- One of two ribs that carry a van's tail and rear roof skins and join the floor to the rear door hoop.
- Datum: the centre of its foot on a 40 wide aluminium floor joist; y forward, z up.
- Tail skin: its inside is upright at y = -20 up to z = 258, then leans forward by 5°.
- Roof skin: its inside is at z = 1,374. Tail and roof meet in a shoulder rounded about 200 by 230.
- Rear door hoop: 40 mm tube, its rear face at y = 1,056, its middle at z = 1,354.
- Load: a fitter leaning on the roof, 500 N.
- Behind the skin, damp at times.
- Quantity: 40 a year.

One bent tube follows tail and roof without a joint at the shoulder, where a mitred weld would soften the aluminium. I use 40 x 40 x 3 tube, which meets joist and hoop face to face. It is 6063, bent soft and then aged to T6.

The path rises upright, leans 5° from the waist on a gentle R1000, turns through 85° and runs level to the hoop. The upper bend is R230 on the centre line, so R250 outside. That is rounder than the skin's shoulder, so the tube stays under it. About 2.24 m of tube goes into each bow.

With 500 N in the middle of the roof run, 500 x 1,056 / 4 = 132 N m, or 26 MPa at a modulus of 5,100 mm³. Both ends are welded shut, so a 5.5 mm hole 70 above the foot lets the hot air out.

CAD program (build123d, mm):

```python
"""Tail bow, drawn in the van's own frame: X runs to the rear (the brief's y runs forward), Y is up (the brief's z). The brief's datum, the foot's centre, lies at X = 3125.85, Y = 752."""

import math
from build123d import *

X, Y, Z = Vector(1, 0, 0), Vector(0, 1, 0), Vector(0, 0, 1)
ROOF_Z = 2130
TAIL_Y = 3150
SKIN = 4
BOND = 0.15
WAIST_Z = 1010
TAIL_LEAN = 5
DOOR_Y = (950, 2050)
RAIL, CROSS, SQUARE = (60, 120, 4), (60, 60, 4), (40, 40, 3)  # tubes: width, height, wall
RAIL_LOW = 526
RAIL_TOP = RAIL_LOW + RAIL[1]
TAIL_IN = TAIL_Y - SKIN - BOND
BEARER_YS = (450, 1250, 2030, 2970)
SLEEPER = (50, 6)
CAGE_LOW = RAIL_TOP + CROSS[1] + SLEEPER[1]
CAGE_TOP, FLOOR_LOW, HALF_TUBE = ROOF_Z - SKIN - BOND, CAGE_LOW + SQUARE[1], SQUARE[0] / 2
HOOP_YS = (BEARER_YS[0], *DOOR_Y)
HOOP_R = 230
WAIST_R = 1000


def tan(degrees):
    return math.tan(math.radians(degrees))


def outline(points, radius=0):
    """A polygon as a sketch; a third number at a point is that corner's own radius."""
    if sum(a[0] * b[1] - a[1] * b[0] for a, b in zip(points, points[1:] + points[:1])) < 0:
        points = points[::-1]
    with BuildSketch() as sketch:
        Polygon(*[p[:2] for p in points], align=None)
        for p in points:
            if r := p[2] if len(p) > 2 else radius:
                fillet(sketch.vertices().sort_by_distance((p[0], p[1], 0))[0], r)
    return sketch.sketch


def rod(d, start, end):
    """A cylinder between two points."""
    start, end = Vector(start), Vector(end)
    return Solid.make_cylinder(d / 2, (end - start).length, Plane(start, z_dir=end - start))


def at(point, z=Z, x=None):
    """A place: where a piece's origin lies and where its Z and X point."""
    z = Vector(z).normalized()
    x = Vector(x) if x is not None else Y if abs(z.X) > 0.7 else X
    return Plane(point, x - z * x.dot(z), z).location


def turned(profile):
    """A piece of revolution about Z from its (r, z) outline."""
    section = Plane.XZ * outline(profile)
    with BuildPart() as part:
        revolve(section, Axis.Z)
    return part.part


def drilling(d, start, end, sink=0):
    """A hole; with sink, its start is countersunk to that diameter."""
    if not sink:
        return rod(d, start, end)
    long = (end - start).length
    return at(start, end - start) * turned([(0, 0), (sink / 2, 0), (d / 2, (sink - d) / 2), (d / 2, long), (0, long)])


def bent_line(path):
    """A line in the XY plane through corners (x, y, radius)."""
    line = Wire.make_polygon([p[:2] for p in path], close=False)
    for x, y, r in path[1:-1]:
        line = line.fillet_2d(r, [line.vertices().sort_by_distance((x, y, 0))[0]])
    return line


def tail_bow_path():
    y, high, waist = TAIL_IN - HALF_TUBE, CAGE_TOP - HALF_TUBE, WAIST_Z - (SKIN + BOND + HALF_TUBE) * tan(TAIL_LEAN / 2)
    return [(y, FLOOR_LOW), (y, waist, WAIST_R), (y - (high - waist) * tan(TAIL_LEAN), high, HOOP_R), (HOOP_YS[2] + HALF_TUBE, high)]


path = tail_bow_path()
holes = ()

line = bent_line(path)
with BuildPart() as part:
    with BuildSketch(Plane(path[0][:2], Z, Vector(path[1][:2]) - Vector(path[0][:2]))):
        Rectangle(*SQUARE[:2])
        Rectangle(SQUARE[0] - 2 * SQUARE[2], SQUARE[1] - 2 * SQUARE[2], mode=Mode.SUBTRACT)
    sweep(path=line)
    add([drilling(*hole) for hole in (*holes, (5.5, Vector(path[0]) + (0, 70, 0), Vector(path[0]) + (0, 70, HALF_TUBE)))], mode=Mode.SUBTRACT)

result = part.part
```
